Two air cylinders slide a vacuum beam 20 mm forward to open a cut in laminated glass. Design the piece that takes the push from each cylinder's rod up into the beam. Measure from the rod's axis: the beam is a welded steel tube, 76.2 wide in the direction of travel, with its underside 62.3 above the axis. The rod is 16 in diameter, tapped M10 in its end, and its end face stands 9 in front of the tube's centreline. It pushes with 1870 N at 6 bar, and up to 2490 N at 8, at a slow 5 mm/s, and pulls back as well. One of the two pieces also carries a magnetic strip on a stiff carrier, 10 wide and 40 long in the direction of travel, that is glued to a flat face 40 below the axis. At 60 machines a year that makes 120 pieces.

The rod pushes 62.3 mm below the tube, so the piece is a short cantilever that bends most where it meets the beam. That sets its shape: 80 wide at the root, tapering to 40 at the free end.

It is laser-cut from 12.7 mm S235 plate, which can be welded straight to the steel tube. At 6 bar the root sees 1870 x 62.3 / (80 x 12.7²/6) = 54 MPa, and 72 MPa at 8 bar, well below the plate's 235 MPa yield.

An 11 mm hole on the axis passes an M10 screw into the rod and leaves 0.5 mm each way for welding error. The plate runs on to 40 below the axis, where its straight lower edge takes the magnetic strip. The two lower corners are rounded to 4. Both pieces are the same, so they cannot be mixed up.

The part in CadQuery (millimetres):

```python
"""Pull lug, drawn lying flat: the origin is on the rod's axis at its end face, Y points up to the beam and Z forward."""

import cadquery as cq

T13 = 12.7
CLEAR = {3: 3.4, 4: 4.5, 5: 5.5, 6: 6.6, 8: 9, 10: 11, 12: 13.5, 16: 17.5, 20: 22}
WORK_Z = 900
FELT = 3
DEEP = 127  # height of the beam's tube
ANVIL_LOW = WORK_Z - FELT - T13
SEP_LOW = ANVIL_LOW - DEEP
SEP_CYLINDER_Z = 695
LUG_LOW = SEP_CYLINDER_Z - 40

lug = (
    cq.Workplane("XY")
    .polyline([
        (-40, SEP_LOW - SEP_CYLINDER_Z),
        (-20, LUG_LOW - SEP_CYLINDER_Z),
        (20, LUG_LOW - SEP_CYLINDER_Z),
        (40, SEP_LOW - SEP_CYLINDER_Z),
    ])
    .close()
    .extrude(T13)
    .edges("|Z").edges("<Y").fillet(4)
    .faces(">Z").workplane(origin=(0, 0, 0))
    .hole(CLEAR[10])
)

result = lug
```
